Needed: a mount for the valve bank and the electronics box of a hydraulic arm, on the side of its tilting column. 40 a year.

Datum: x from the column's middle towards its back, z up from its foot pin.

- Column: a steel box with a flat side face. The flat runs from x = −70 to 70, and the column's back is at x = 95.
- Valve bank, 24 kg, on the outer side: four M8 × 80 screws through its 70 mm body, at x = −8 and 248, z = 712 and 788.
- Electronics box, 1 kg, on the inner side behind the column: four M5 × 12 screws through a 3 mm flange, at x = 107 and 207, z = 640 and 860. Its body starts at x = 97.
- Nuts can't be reached once both units are on.
- The column tilts up to 37°; outdoors, with oil and rain.

Both units sit back to back, so one plate can carry them if every screw finds its thread in the plate itself. It is S355, cut to outline, drilled and tapped, then welded to the column's face and painted.

The threads set the thickness. The M8 screws reach 80 − 70 = 10 mm into the plate and the M5 screws 9 mm, so 12 mm takes both without a screw end standing out on the other side. Strength doesn't decide: the two units weigh about 245 N.

The plate is 280 × 244 mm, from x = −20 to 260 and z = 628 to 872, which puts each outer thread 12 mm from an edge. It lies on the column's flat for 90 mm and runs on 165 mm past the column's back, where the box has room. The corners are rounded at 10 mm.

The part in CadQuery (millimetres):

```python
"""Valve carrier, drawn lying flat: x runs towards the column's back, y up the column from its foot pin; z = 0 is the valve bank's side, z = 12 the column's and the box's."""

import cadquery as cq

VALVE_PLATE, VALVE_PLATE_T = (-20, 260, 628, 872), 12
BANK_X = 120
BANK_Z = 750
BANK_BOLTS = (256, 76)
BOX_X = 157
BOX_BOLTS = (100, 220)


def make_valve_carrier():
    x0, x1, y0, y1 = VALVE_PLATE
    return (
        cq.Workplane("XY", origin=((x0 + x1) / 2, (y0 + y1) / 2, 0))
        .rect(x1 - x0, y1 - y0)
        .extrude(VALVE_PLATE_T)
        .edges("|Z")
        .fillet(10)
        .copyWorkplane(cq.Workplane("XY", origin=(BANK_X, BANK_Z, 0)))
        .rarray(*BANK_BOLTS, 2, 2)
        .circle(8 / 2)
        .cutBlind(VALVE_PLATE_T)
        .copyWorkplane(cq.Workplane("XY", origin=(BOX_X, BANK_Z, 0)))
        .rarray(*BOX_BOLTS, 2, 2)
        .circle(5 / 2)
        .cutBlind(VALVE_PLATE_T)
    )


result = make_valve_carrier()
```
